Needed: a mount for a small servo motor in a robot's forearm, which also lets us tension its belt.

Take the motor's shaft as datum. The motor is 40 mm square, with a 30 mm pilot 2.5 mm high and four through holes for M4 screws on a 46 mm circle, at 45°. It hangs in an opening 50 mm long in the belt's direction and 45 mm wide. The forearm's face round the opening is level with the motor's face, is 86 mm in diameter, and has M4 threads 31 mm to either side of the shaft, across the belt.

The belt pulls with 48 N at peak, 22 mm in front of the motor's face. The motor must shift 2 mm either way along the belt. The pulley's rim starts 16.6 mm from the motor's face. The mount also earths the forearm: the earth comes in by the motor's cable and passes through the mount to the forearm's face, which is kept free of paint. Quantity: 300 a year.

Motor face and forearm face are level, so one flat plate can lie across both. It is laser-cut from 4 mm mild steel and tapped. Zinc plating keeps it conductive for the earth path.

The plate is 42 × 76 mm with 6 mm corners, and fits the 86 mm face. A 30.5 mm hole clears the motor's pilot. Four M4 threads take the motor's screws from behind, with 4 mm of steel to hold them, one screw diameter.

Two slots, 4.5 mm wide, let the plate slide 2 mm either way. The two clamping screws stand in one line across the belt, so the belt tries to tip the plate about that line with 48 N × 22 mm = 1.1 Nm. The plate's half width of 21 mm and some 4 kN in each screw resist that many times over.

The model, in FreeCAD:

```python
"""J5 motor plate."""

import math
import FreeCAD as App
import Part
from FreeCAD import Vector

CLEARANCE = {4: 4.5}


def polar(radius, angle, about=(0, 0)):
    return about[0] + radius * math.cos(math.radians(angle)), about[1] + radius * math.sin(math.radians(angle))


def circle_of(count, d, first=0):
    return [polar(d / 2, first + 360 * k / count) for k in range(count)]


M100 = {"pilot": 30, "circle": 46, "screw": 4}
TENSION = 2
J5_PLATE = 4
J5_SLOTS = [(0, -31), (0, 31)]


def oblong(width, height, radius):
    box = Part.makeBox(width, height, J5_PLATE, Vector(-width / 2, -height / 2, 0))
    upright = [e for e in box.Edges if e.BoundBox.ZLength > J5_PLATE / 2]
    return box.makeFillet(radius, upright)


def hole(d, at=(0, 0)):
    return Part.makeCylinder(d / 2, J5_PLATE + 2, Vector(at[0], at[1], -1))


def slot(at, d, travel=TENSION):
    u, v = at
    r = d / 2
    a, b = Vector(u - travel, v - r, -1), Vector(u + travel, v - r, -1)
    c, d = Vector(u + travel, v + r, -1), Vector(u - travel, v + r, -1)
    outline = Part.Wire([
        Part.LineSegment(a, b).toShape(),
        Part.Arc(b, Vector(u + travel + r, v, -1), c).toShape(),
        Part.LineSegment(c, d).toShape(),
        Part.Arc(d, Vector(u - travel - r, v, -1), a).toShape(),
    ])
    return Part.Face(outline).extrude(Vector(0, 0, J5_PLATE + 2))


def motor_spots(m, turn=0):
    return circle_of(4, m["circle"], 45 + turn)


cuts = [hole(M100["pilot"] + 0.5)]
cuts += [slot(at, CLEARANCE[4]) for at in J5_SLOTS]
cuts += [hole(M100["screw"], at) for at in motor_spots(M100)]

result = oblong(42, 76, 6).cut(cuts)
Part.show(result)
```
